- Seat for a lidar on top of a hollow pedestal. After an exchange the lidar must return to its heading within 0.2°.
- Datum: the lidar's axis.
- Lidar: base 103 across, 0.87 kg, central 1/4-20 thread 11 deep, two pin holes of 4.05 mm, 6.5 deep, at x ±44. A 12 mm socket points down at y 20.
- Pins: one round and one diamond pin, both 4 m6 x 10, pressed into this part.
- Pedestal: eight-sided wall of 1.9 mm aluminium sheet, 126 across, its corners cut by 13. It is welded to this part.
- Screw: 1/4-20 x 1/2 inch, put in from below. To reach it and the socket's plug, the pedestal is taken off the roof, where four M4 screws hold its foot, in 4.5 mm holes at x and y ±61.
- Load: 2 g in any direction, 17 N.
- Outdoors, all weathers. 100 a year.

Heading is set by two pins 88 apart, so their holes matter more than anything else here. Both are reamed to 3.98 H7 through one bushed jig, each within a zone of 0.1 mm. With the pins' play in the lidar, the error is at most about 0.15 / 88, or 0.1°. The diamond pin leaves the distance between the holes free, so a small error there doesn't jam the lidar.

The pedestal has to come off the roof for an exchange. Its M4 screws alone, 86 from the axis in 4.5 mm holes, would let it go back turned by up to 0.5 / 86, or 0.33°, and the lidar would miss its 0.2°. So I ask the designer of the pedestal's foot and the roof for two more 4 m6 x 10 pins, pressed into the foot at x ±50, and holes for them in the roof and the stiffener under it. All are drilled to 3.8 together, from below, and after painting reamed to 3.98 in the foot and 4.05 in the roof and stiffener. Their play, 50 from the axis, adds about 0.05 / 50, or 0.06°, which makes 0.16° in all, within the 0.2°. Until the foot has these pins, the lidar still misses its 0.2° after an exchange.

The plate is 4.76 thick, which grips each 4 mm pin over more than its own diameter and leaves 5.2 standing up, within the lidar's 6.5 mm holes. The half-inch screw reaches 7.9 mm into the thread. Its hole is 7 mm, loose enough for the pins alone to locate the lidar.

The outline is the pedestal's own octagon, so the plate covers the wall's upper edge and closes it against rain. A 14 mm hole lets the socket through. I cut it from 5052 aluminium by laser, because it must weld to the wall.

CAD program (build123d, mm):

```python
"""Pedestal cap."""

from build123d import *

THICK = 4.76
PEDESTAL = 126
PEDESTAL_CUT = 13
LIDAR_DOWEL, DOWEL_HOLE, LIDAR_SCREW_HOLE, LIDAR_LEAD, LIDAR_LEAD_HOLE = 44, 3.98, 7, 20, 14


def octagon():
    a, b = PEDESTAL / 2, PEDESTAL / 2 - PEDESTAL_CUT
    return [(-b, -a), (b, -a), (a, -b), (a, b), (b, a), (-b, a), (-a, b), (-a, -b)]


with BuildPart() as cap:
    with BuildSketch():
        Polygon(*octagon(), align=None)
    extrude(amount=THICK)
    Hole(LIDAR_SCREW_HOLE / 2)  # 1/4-20 screw of the lidar
    with GridLocations(2 * LIDAR_DOWEL, 0, 2, 1):
        Hole(DOWEL_HOLE / 2)
    with Locations((0, LIDAR_LEAD)):  # the lidar's socket stands through it
        Hole(LIDAR_LEAD_HOLE / 2)

result = cap.part
```
